Around a flooded motor's stator turns a ring of 14 magnets, and this part holds them and closes their magnetic circuit, while an end cap takes their torque directly, in salt water at up to 6,720 rpm. From the cap's shoulder as datum, a 46.05 mm spigot reaches 4 mm in, the magnets (45.9 mm across their backs, 50 mm long, 5.3 g each) lie from 4 to 54 mm, and a fixed flange stands at 62.5 mm. Each magnet is 7.8 mm wide at its face and gives about 0.77 T there; the outside may not exceed 55 mm, and 3,000 are needed a year.

The wall must carry flux and stand sea water. Austenitic stainless hardly carries flux and plain steel rusts fast, so I take ferritic 430 with an electrocoat. A scratch can still pit.

Half of each magnet's flux turns each way in the wall. With 2 mm it carries 0.77 × 3.9/2 = 1.5 T, about what 430 takes; 1.5 mm would need 2.0 T. Bore and outside are therefore 46 and 50 mm.

The bore leaves 0.05 mm behind the magnets for adhesive and grips the spigot by 0.05 mm. At top speed each magnet presses outward with 0.0053 × 0.022 × 704² = 58 N, so the wall carries it and the bond is not pulled.

A length of 62 mm leaves 0.5 mm to the fixed flange. Inside and outside are turned in one chucking, which keeps the wall even and the rotor near balance. Chamfers of 0.5 mm lead the spigot in.

The model, in FreeCAD:

```python
"""Rotor tube."""

import FreeCAD as App
import Part
from FreeCAD import Vector

BODY_D = 50
TUBE_L = 62
SEAM_EDGE = 0.2
LEAD_IN = 0.5
TUBE_BORE = 46


def rim(part, d, z):
    """The round edges of that diameter about the axis at that height."""
    circles = [e for e in part.Edges if isinstance(e.Curve, Part.Circle)]
    return [e for e in circles if abs(2 * e.Curve.Radius - d) < 1e-4 and (e.Curve.Center - Vector(0, 0, z)).Length < 1e-4]


tube = Part.makeCylinder(BODY_D / 2, TUBE_L)
tube = tube.cut(Part.makeCylinder(TUBE_BORE / 2, TUBE_L))
tube = tube.makeChamfer(SEAM_EDGE, rim(tube, BODY_D, 0) + rim(tube, BODY_D, TUBE_L))
tube = tube.makeChamfer(LEAD_IN, rim(tube, TUBE_BORE, 0) + rim(tube, TUBE_BORE, TUBE_L))

result = tube
Part.show(result)
```
